Three air-driven bars close on a layer of plastic fruit crates and hold it while its support is drawn away. Each bar needs a gripping face, 75 a year in all. The bar's steel front is 900 mm long and 100 high. Two M10 hexagon heads stand 6.4 mm proud of it, on its middle line, 120 mm either side of the centre, and must never touch a crate. The bar presses with 1,560 N, and two opposite faces carry a layer of 180 kg between them by friction. The crates are dusty and carry traces of fruit wax.

Each of the two opposite faces carries 883 N with 1,560 N behind it, so it needs a friction of 0.57. Bare or painted steel on plastic gives far less; rubber can reach it. NBR is chosen because it stands oil and wax. Whether it still grips waxy crates has to be tested.

The face is a plain pad cut from 10 mm sheet, the full 900 x 100 mm, so every crate along that side of the layer is touched whatever its place. It is glued on, since screws through the rubber would meet the crates.

Two 24 mm holes clear the bolt heads and leave room for a socket's tip. At 10 mm thick, the rubber stands 3.6 mm above the heads.

CAD program (FreeCAD, mm):

```python
"""Clamp face."""

import FreeCAD as App
import Part
from FreeCAD import Vector

CLAMP_L = 900
CLAMP_H = 100
FACE_T = 10
CLAMP_RODS = 240

part = Part.makeBox(CLAMP_L, FACE_T, CLAMP_H, Vector(-CLAMP_L / 2, 0, -CLAMP_H / 2))
holes = [
    Part.makeCylinder(24 / 2, FACE_T + 2, Vector(x, -1, 0), Vector(0, 1, 0))
    for x in (-CLAMP_RODS / 2, CLAMP_RODS / 2)
]

result = part.cut(holes)
Part.show(result)
```
